The control box of a tracked sprayer is open at the back, where a panel closes it. An upright is needed in each rear corner to hold the roof up and give the panel's surround something to join.
- Height between the floor's upper face and the roof's underside: 218.4 mm.
- The side walls' inner faces are 613.2 apart, and at least 555 must stay open between the two uprights.
- The surround is 4.76 mm plate. It meets the upright from 11.5 to 16.3 mm ahead of the box's rear edge.
- Horizontal border tubes, 15.9 mm square, end against it at top and bottom.
- When somebody leans on the spray head on the roof, each upright takes up to 600 N.
- The hull is welded, then baked in a coating oven. Six hundred are needed a year.

At 600 N the load hardly counts. What matters is flat faces to weld the surround and border tubes to, within the 29 mm available beside the opening.

A 25.4 mm square tube of S235 does this and leaves 562 mm open. Its depth reaches well past the surround's plate at 16.3 mm. With a 1.5 mm wall it has about 138 mm² of steel, so the load gives about 4 MPa; the wall is there for welding, not for strength.

It is sawn square to 218.4 mm. Floor and roof then close both ends, so a 4 mm hole is drilled through one wall, 30 mm from the bottom, to let hot air out during welding and baking. The hole is on the side that faces into the box, away from the rain.

CAD program (CadQuery, mm):

```python
"""Box post, from the middle of its foot on the box's floor. z runs up and y forward into the box, whose rear edge lies at y = -12.7."""

import cadquery as cq

T_BOX = 2.28
POST_TUBE = (25.4, 25.4, 1.5, 3)
TOP = 485
BOX_BOTTOM = 262
BOX_FLOOR = BOX_BOTTOM + T_BOX

length = TOP - T_BOX - BOX_FLOOR
d, depth = 4, 5

wide, high, wall, r = POST_TUBE
bore = (
    cq.Workplane("XY")
    .rect(wide - 2 * wall, high - 2 * wall)
    .extrude(length)
    .edges("|Z")
    .fillet(r - wall)
)
drilling = (
    cq.Workplane("XZ", origin=(0, high / 2, 30))
    .circle(d / 2)
    .extrude(depth)
)

result = (
    cq.Workplane("XY")
    .rect(wide, high)
    .extrude(length)
    .edges("|Z")
    .fillet(r)
    .cut(bore)
    .cut(drilling)
)
```
